- Wall between a 400 V switch room and a transformer room. Staff in the first must not reach into the second. Positions in mm from the lower left corner, seen from the switch room.
- It fills a space 807.5 wide and 2,150 high, between another partition, a pier and the floor.
- Four copper bars pass through at height 1,757, at 135, 225, 315 and 405. Each is 10 wide and 40 high; the phases carry 722 A. Bare bars keep at least 10 from steel.
- An insulating plate, 410 x 140, closes the passage on the transformer side, with 4.2 tapping screws at 80 and 460.
- On the switch-room side: a duct round the bars, 344 x 124 outside; a lamp with screws at 260 and 460, height 1,997; an earth boss at 700, height 2,105.
- Control cables pass in a grommet for a 40 hole, at 60, height 2,087.
- 200 a year.

The bars decide the main opening. A steel ring round a single phase at 722 A would heat up, so all four bars share one window of 320 x 100 mm, in which their currents cancel. The outer bars keep 20 mm from its sides, and all keep 30 mm above and below. The insulating plate then closes what is left, so no hand gets through.

The wall itself is a tray of 2 mm DC01, laser-cut and folded. Its four flanges of 30 mm stiffen the large flat sheet and give edges to weld to floor, pier and neighbouring partition. They point toward the transformer, which leaves the switch-room face flat for the duct, the lamp and the earth boss.

Lamp and plate are held by tapping screws, which cut their own thread in pilot holes. These four holes measure 3.5 mm. The core of a 4.2 screw measures up to 3.1, so in a 3 mm hole in 2 mm steel it would bind or shear. Nobody has to hold a nut in the other room. The control cables get a hole of 40 mm, away from the window.

The model, in build123d:

```python
"""LV partition.

x runs from the middle of the house and z up from the ground, so the wall's lower left corner lies at x = 340, z = 123.
The switch-room face lies on y = 0, and the transformer stands toward +y.
"""

from math import radians, tan
from build123d import *

def row(count, pitch, middle=0):
    """Evenly spaced places about a middle."""
    return [middle + (k - (count - 1) / 2) * pitch for k in range(count)]


SCREW_PILOT = 3.5  # for 4.2 tapping screws in 2 mm steel; their core measures up to 3.1
WIDTH = 2300
WALL_H = 2150
BASE_H = 120
FLOOR_T = 3
FLOOR_Z = BASE_H + FLOOR_T
FRAME_T = 2.5
SKIN_T = 2
PANEL_BEND = 2.5
PARTITION_X = 340
PARTITION_FLANGE = 30
LINK_Z = 1880
LINK_LANE_X = 610
LINK_WINDOW = (320, 100)
LAMP_Z = 2120
LAMP_SCREWS = 200
LV_LAMP_X = 700
LOOM_Z = 2210
GROMMET_HOLE = 40
TRAFO_GROMMET_X = 400
CUT = Mode.SUBTRACT
X, Y, Z = Vector(1, 0, 0), Vector(0, 1, 0), Vector(0, 0, 1)


def facing(point, z_dir, x_dir=None):
    """A place at a point, with its z axis along z_dir."""
    z_dir = Vector(z_dir)
    return Location(Plane(origin=point, x_dir=x_dir or (Y if abs(z_dir.X) > 0.1 else X), z_dir=z_dir))


def folded(points, t, r=None):
    """Section of sheet folded along the points, with the metal to their left and the inside radius r, or one for each bend."""
    radii, corners = r if isinstance(r, list) else [r or t] * len(points), [Vector(*p) for p in points]
    ways = [(b - a).normalized() for a, b in zip(corners, corners[1:])]
    edges, ends = [], []
    for side in (0, t):
        last = corners[0] + Z.cross(ways[0]) * side
        ends.append(last)
        for corner, before, after, inside in zip(corners[1:], ways, ways[1:], radii):
            turn = 1 if before.cross(after).Z > 0 else -1
            reach = inside + t if turn > 0 else inside
            centre = corner - before * reach * tan(radians(before.get_angle(after)) / 2) + Z.cross(before) * turn * reach
            arc = [centre - Z.cross(way) * (turn * reach - side) for way in (before, (before + after).normalized(), after)]
            edges += [Edge.make_line(last, arc[0]), Edge.make_three_point_arc(*arc)]
            last = arc[2]
        ends.append(corners[-1] + Z.cross(ways[-1]) * side)
        edges.append(Edge.make_line(last, ends[-1]))
    return Face(Wire([*edges, Edge.make_line(ends[0], ends[2]), Edge.make_line(ends[1], ends[3])]))


def run(section, axis, start, end, mode=Mode.ADD):
    """Extrudes a section along an axis. Its points are (y, z) for X, (x, z) for Y and (x, y) for Z."""
    plane = Plane.YZ if axis is X else Plane.XZ if axis is Y else Plane.XY
    extrude(Pos(axis * start) * (plane * section), amount=end - start, dir=axis, mode=mode)


def holes(points, d, axis=Z, length=20, mode=CUT):
    """Round holes along an axis, each centred on its point."""
    with Locations(*[facing(p, axis) for p in points]):
        Cylinder(d / 2, length, mode=mode)


def windows(points, width, height, axis=Z, r=3, length=20):
    """Openings with round corners, each centred on its point."""
    with BuildSketch(*[Plane(facing(p, axis)) for p in points], mode=Mode.PRIVATE) as openings:
        RectangleRounded(width, height, r)
    extrude(openings.sketch, amount=length / 2, both=True, mode=CUT)


def tray(middle, width, height, depth, t, way=Z, r=None):
    """A sheet with its four edges folded one way and its corners relieved; middle lies on its outer face."""
    with BuildPart(mode=Mode.PRIVATE) as pan:
        for axis, across, along in ((Y, width, height), (X, height, width)):
            section = folded([(-across / 2, depth), (-across / 2, 0), (across / 2, 0), (across / 2, depth)], t, r)
            run(section, axis, *both(along / 2 - t - (r or t)))
    add(facing(middle, way) * pan.part)


def both(half):
    return -half, half


def cross_partition(left, right, lamp):
    tray(((left + right) / 2, 0, FLOOR_Z + WALL_H / 2), right - left, WALL_H, PARTITION_FLANGE, SKIN_T, Y, PANEL_BEND)
    holes([(x, 0, LAMP_Z) for x in row(2, LAMP_SCREWS, lamp)], SCREW_PILOT, Y)


def link_plate_screws(y):
    return [(x, y, LINK_Z) for x in row(2, LINK_WINDOW[0] + 60, LINK_LANE_X)]


with BuildPart() as part:
    cross_partition(PARTITION_X, WIDTH / 2 - FRAME_T, LV_LAMP_X)
    holes(link_plate_screws(0), SCREW_PILOT, Y)
    holes([(TRAFO_GROMMET_X, 0, LOOM_Z)], GROMMET_HOLE, Y)
    windows([(LINK_LANE_X, 0, LINK_Z)], *LINK_WINDOW, Y)

result = part.part
```
